- Turns in a miniature motor and carries its bell and a push-on propeller. Heights run upward from the lower bushing's outer face.
- Oil-filled bronze bushings, bore 1.01 mm: 0 to 1.8 and 4.6 to 6.4.
- Two loose thrust washers, bore 1.05 mm and 0.3 mm thick: one between the upper bushing and the bell hub, one between the lower bushing and the clip.
- Bell hub, bore 0.99 mm, pressed on: 6.75 to 8.5.
- Propeller for a 1 mm shaft: 8.5 to 13.0. The shaft must not stand out of it.
- A size 0.8 E-clip, 0.2 mm thick, holds the rotor down. Its upper face is at -0.45, and its groove may be 0.80 to 0.85 mm in diameter.
- The landing plane is at -1.9.
- 37,000 rpm, 2.3 mN m, 0.36 N upward pull, and a 5 N sideways push at mid-propeller.
- The propeller goes on and off by hand, with 15 to 50 N.
- Damp halls; 120,000 a year.

The bushings and the press fit both depend on a true, hard surface, so the shaft is one plain diameter that can be ground centreless from end to end. It is cut from 420 stainless wire, which hardens and resists damp. The clip groove is rolled before hardening, so no chips are cut at 120,000 a year.

At 1.0 mm it runs with 0.01 mm of clearance in the bushings. The 5 N push acts 4.35 mm above the upper bushing: 21.8 N mm, or 220 MPa, far below the yield of the hardened steel. Torque adds only 12 MPa of shear.

The length is 14.2 mm. The top stops 0.1 mm inside the propeller, and the lower end stays 0.6 mm off the landing plane. The groove is 0.84 mm in diameter and 0.3 wide, 0.65 mm from the end. It lies below both bushings, where only the pull passes. Even the 50 N that takes the propeller off puts only 90 MPa on its 0.55 mm² of steel. Both ends have 0.1 mm chamfers for pressing.

CAD program (CadQuery, mm):

```python
"""Shaft. Plain ground pin, with a groove for the clip.

The solid's z = 0 is its lower end, 1.3 mm below the lower bushing's outer face.
SEAT_Z, SHAFT_Z, LOWER_WASHER_Z and GROOVE_Z are heights over the landing plane.
"""

import cadquery as cq

LEAD_IN = 0.1                   # chamfers on the motor's small parts
SEAT_Z = 2.2
FLANGE_T = 0.3
WASHER_T = 0.3
END_PLAY = (0.05, 0.15)  # over the upper washer and over the lower one, with the magnets centred on the stator
CLIP_T = 0.2
GROOVE_D = 0.84
GROOVE_W = 0.3
SHAFT_D, SHAFT_Z, SHAFT_L = 1.0, 0.6, 14.2  # propeller standard: 1 mm shaft
LOWER_WASHER_Z = SEAT_Z - FLANGE_T - WASHER_T - END_PLAY[1]
GROOVE_Z = LOWER_WASHER_Z - CLIP_T

shaft = (
    cq.Workplane("XY")
    .circle(SHAFT_D / 2)
    .extrude(SHAFT_L)
    .edges("%CIRCLE")
    .chamfer(LEAD_IN)
)
groove = (
    cq.Workplane("XY")
    .workplane(offset=GROOVE_Z - SHAFT_Z)
    .circle(SHAFT_D)
    .circle(GROOVE_D / 2)
    .extrude(GROOVE_W)
)

result = shaft.cut(groove)
```
